Design the clockwise propeller (seen from above in flight) for a quadcopter of about 140 g. There are two on each aircraft, 200,000 a year.

It must lift 0.34 N in hover at about 4,970 rpm for 4.8 mN m, and 0.52 N at 6,080 rpm. Beginners will hit furniture with it.

Zero is the shoulder it sits on, 4.8 mm across; plus is away from the aircraft.

- Drive: a spigot of 3.6 mm with flats 2.9 mm apart, from 0 to 4.5 mm, with a 1.1 mm screw pilot in its end.
- Screw: 1.4 x 6, head 2.7 mm across.
- Cap: a decorative spinner with a smooth 4.5 mm bore, 2.2 mm deep, its rim at +7. It is pushed on by hand and pulled off for service.
- Room: neighbouring shafts are 165 mm away, the guard's rim starts at 74 mm radius and its curled ends at 71 mm, and the motor housing reaches up to -3.5.

Hover power falls as the disc grows, so I use the room: 135 mm across, with 3.5 to 6.5 mm to the guard and 30 mm to the next disc.

Polypropylene bends in a collision where a stiffer plastic would snap, and it moulds well in thin blades. Each of the two blades is widest near the root, 19.4 mm at 16.5 mm radius, and 9.6 mm at the tip. Its pitch falls from about 17 to 13 degrees, since the tip moves faster. Thickness drops from 1.15 to 0.85 mm outward, which keeps mass near the hub. The edges are 0.7 mm and the leading tip corner is rounded to 5 mm, so that they strike less sharply.

The 5.7 mm hub has a socket for the spigot with 0.15 mm of play. A 1.3 mm floor lies between socket and screw head. Above it stands a 2 mm stub with ten small ribs, 0.09 mm over the spinner's bore at their foot and, with the draft, 0.02 mm at their end. They crush to hold the cap, which still pulls off. Without the draft they could scrape as they leave the mould.

The socket is 4.7 mm deep. At 4.5 mm, just the spigot's length, a spigot moulded slightly long would lift the hub off its shoulder and the propeller could lean. The 0.2 mm to spare comes out of the floor, which would otherwise be 1.5 mm.

CAD program (build123d, mm):

```python
"""Propeller A. The shoulder it sits on is at z = -23, and away from the aircraft is -z."""

import math
from functools import cache
from build123d import *

DRAFT = 1
SPIGOT_D = 3.6
SPIGOT_FLATS = 2.9
SPIGOT_L = 4.5
HUB_D, HUB_START, HUB_END, HUB_SEAT, HUB_MID = 5.7, -23, -30, -29, -28.3
BLADE_ROOT = [(2, 1.7, -1.7, HUB_MID, HUB_MID, 2, 0), (5.5, 3.2, -3.8, -28.9, -27, 1.7, 0.1), (11, 4.5, -9, -29.3, -25, 1.3, 0.5), (16.5, 5.2, -14.2, -29.4, -23.4, 1.15, 0.9)]
BLADE = [BLADE_ROOT[-1], (33.5, 5.1, -11.6, -29.2, -24.4, 1, 0.9), (50.5, 4.4, -9, -28.9, -25.4, 0.9, 0.7), (67.5, 3.3, -6.3, -28.5, -26.3, 0.85, 0.4)]
BLADE_TIP_R = 5
BLADE_EDGE = 0.7
SPINNER_SEAT_D = 4.5
SPINNER_SEAT_L = 2
SPINNER_RIBS, SPINNER_CRUSH = 10, 0.09  # crush ribs on the propeller
CLEAR_D = 1.6
SCREW_WELL_D = 2.9


def prism(outline, z0, z1, draft=DRAFT):
    """The outline at z0, drawn to z1; it narrows on the way by the draft."""
    with BuildPart() as part:
        extrude(Plane.XY.offset(z0) * outline, abs(z1 - z0), dir=(0, 0, math.copysign(1, z1 - z0)), taper=draft)
    return part.part


def post(at, d, z0, z1, draft=DRAFT):
    """A round of diameter d at z0, drawn to z1; it narrows on the way by the draft."""
    base = Plane((at[0], at[1], z0), x_dir=(0.8, 0.6, 0), z_dir=(0, 0, z1 - z0))
    if not draft:
        return Solid.make_cylinder(d / 2, abs(z1 - z0), base)
    return Solid.make_cone(d / 2, d / 2 - abs(z1 - z0) * math.tan(math.radians(draft)), abs(z1 - z0), base)


def polygon(points, grow=0):
    with BuildSketch() as sketch:
        with BuildLine():
            Polyline(*points, close=True)
        make_face()
        if grow:
            offset(amount=grow, kind=Kind.INTERSECTION)
    return sketch.sketch


def spigot(play=0, past=0):
    """The collar's spigot; with play, and drawn past its end, the socket for it."""
    with BuildSketch() as sketch:
        Circle((SPIGOT_D + play) / 2)
        Rectangle(SPIGOT_FLATS + play, 5, mode=Mode.INTERSECT)
    return prism(sketch.sketch, HUB_START, HUB_START - SPIGOT_L - past, 0.6)


def camber_line(row, thick=0, past=0):
    """Leading edge, middle and trailing edge of a blade section, shifted by thick times half the thickness."""
    r, lead, trail, lead_h, trail_h, thickness, camber = row
    return [Vector(r, lead + past, lead_h + thick * BLADE_EDGE / 2), Vector(r, (lead + trail) / 2, (lead_h + trail_h + thick * thickness) / 2 - camber), Vector(r, trail - past, trail_h + thick * BLADE_EDGE / 2)]


def blade_section(row):
    front, back = camber_line(row, -1), camber_line(row, 1)
    return Wire([Edge.make_spline(front), Edge.make_line(front[2], back[2]), Edge.make_spline(back[::-1]), Edge.make_line(back[0], front[0])])


@cache
def make_propeller_a():
    """Turns clockwise, seen from above in flight."""
    reach, lead, trail = BLADE[-1][:3]
    with BuildSketch() as tip:
        add(polygon([(1, 8), (reach - 0.1, lead - 0.2), (reach - 0.5, -20), (1, -20)]))
        fillet(tip.vertices().sort_by(Axis.X)[-1], BLADE_TIP_R)
    root, outer = (Solid.make_loft([blade_section(row) for row in rows]) for rows in (BLADE_ROOT, BLADE))
    blade = [root, outer & prism(tip.sketch, -20, -35, 0)]
    # The spinner's stub; the grooves between its ribs widen toward the end, for draft
    groove = post((SPINNER_SEAT_D / 2 + 0.9, 0), 2, HUB_END, HUB_END - SPINNER_SEAT_L, -DRAFT)
    ribbed = post((0, 0), SPINNER_SEAT_D + SPINNER_CRUSH, HUB_END, HUB_END - SPINNER_SEAT_L)
    ribbed = ribbed.cut(*(groove.rotate(Axis.Z, 360 * (k + 0.5) / SPINNER_RIBS) for k in range(SPINNER_RIBS)))
    with BuildPart() as propeller:
        add([post((0, 0), HUB_D, HUB_END, HUB_END + 3, 0), post((0, 0), HUB_D, HUB_END + 3, HUB_START), ribbed])
        add([half.rotate(Axis.Z, turn) for half in blade for turn in (0, 180)])
        add([spigot(0.15, 0.2), post((0, 0), CLEAR_D, HUB_START, HUB_END, 0), post((0, 0), SCREW_WELL_D, HUB_SEAT, HUB_END - 3, 0)], mode=Mode.SUBTRACT)
    return propeller.part


result = make_propeller_a()
```
